We need a cross rib for the welded chassis of a 1,000 kg floor robot. It stops the 8 mm steel floor plate from bending between the two side walls.

Datum is the top of the floor plate, midway between the walls. The walls' inner faces are 412 mm apart. The plate has two slots, 40.3 x 6.3 mm, at 80 mm either side of the middle. A large gear turns overhead, its underside 67 mm above the plate.

Beside the lift, two screw columns press on the plate 50 mm from each wall. The rib's share is up to 3.3 kN from each. The chassis is welded, stress-relieved and painted, and works in dry, dusty halls. Nothing may stand out below the plate. We build 1,200 ribs a year.

The rib is a beam on edge between two walls, so a flat plate does the job. I laser-cut it from 6 mm S355, which welds well to the rest of the chassis.

It is 412 mm long, to meet both walls, and 55 mm high, which leaves 12 mm under the gear. With 3.3 kN at 50 mm from each wall the moment is 165 Nm. The section has 6 x 55² / 6 = 3,025 mm³, so the stress is about 55 MPa, even without help from the floor plate.

Two tabs, 40 mm wide, drop into the plate's slots and place the rib for welding without a jig. They are 6 mm deep in an 8 mm plate, so they end 2 mm short of its underside.

The model, in build123d:

```python
"""Rib, drawn lying: x runs from wall to wall with 0 midway, y is the height above the ground, z the thickness. The floor plate's top, the brief's datum, is at y = 33."""

from build123d import *

GROUND, FLOOR_T = 25, 8
FLOOR_Z = GROUND + FLOOR_T
WALL_T = 6
WALL_IN = 206
RIB_TOP = 88
TAB = 40
TAB_DEEP = 6
CROSS_TABS = (-80, 80)


def tabs(places):
    with Locations(*((u, FLOOR_Z - TAB_DEEP / 2) for u in places)):
        Rectangle(TAB, TAB_DEEP)


with BuildPart() as part:
    with BuildSketch():
        with Locations((0, (FLOOR_Z + RIB_TOP) / 2)):
            Rectangle(2 * WALL_IN, RIB_TOP - FLOOR_Z)
        tabs(CROSS_TABS)
    extrude(amount=WALL_T)

result = part.part
```
